For a trial dessert stand, a single open container has to hold 3.5 kg of dry sprinkles, about 3.9 litres, above a dispensing gate. It stands in a conical seat that is 108.2 mm across at the bottom, 7 mm deep and flares by 15.4 degrees from the vertical. A separate funnel will fill its lowest 52 mm and take away about 0.3 litres; the seat lies 839 mm above the ground, and the top must stay below 1,200 mm so that a seated person can see over it.

The seat's flare sets the shape: a cone that continues the same slope, so it centres itself and is glued on a face, not on an edge.

From a foot 108 mm across, a height of 212 mm gives a mouth of 225 mm. Inside, that is 4.6 litres, or 4.3 after the funnel's share, against 3.9 needed. The top comes to about 1,051 mm.

Card of 1.5 mm is ample. At 0.9 kg/l the pressure near the bottom is about 0.002 MPa, and the hoop stress stays below 0.1 MPa.

A cone unrolls into a flat sector, so the blank is cut by laser and curled along 48 soft creases on its rays. The edges meet in one butt seam, with a gap of under 1 mm at the mouth, which is taped. Bare card cannot be washed, which limits it to trials.

The part in CadQuery (millimetres):

```python
"""Hopper."""

from math import hypot
import cadquery as cq

BOARD = 1.5
HOPPER = (54, 112.5, 212)
SEAM_ARC = 0.2


def slant(cone):
    return hypot(cone[1] - cone[0], cone[2])


def cone_radius(cone, z):
    return cone[0] + (cone[1] - cone[0]) * z / cone[2]


def on_cone(cone, z, out=0):
    """Radius and height of the point that stands off a cone's face, square to it, from height z."""
    return cone_radius(cone, z) + out * cone[2] / slant(cone), z - out * (cone[1] - cone[0]) / slant(cone)


def cone_section(cone, z0, z1, inner, outer):
    return [on_cone(cone, z0, inner), on_cone(cone, z0, outer), on_cone(cone, z1, outer), on_cone(cone, z1, inner)]


points = cone_section(HOPPER, 0, HOPPER[2], -BOARD, 0)
sweep = 360 - 2 * SEAM_ARC
start = SEAM_ARC

result = (
    cq.Workplane("XZ")
    .polyline(points)
    .close()
    .revolve(sweep, (0, 0, 0), (0, 1, 0))
    .rotate((0, 0, 0), (0, 0, 1), start)
)
```
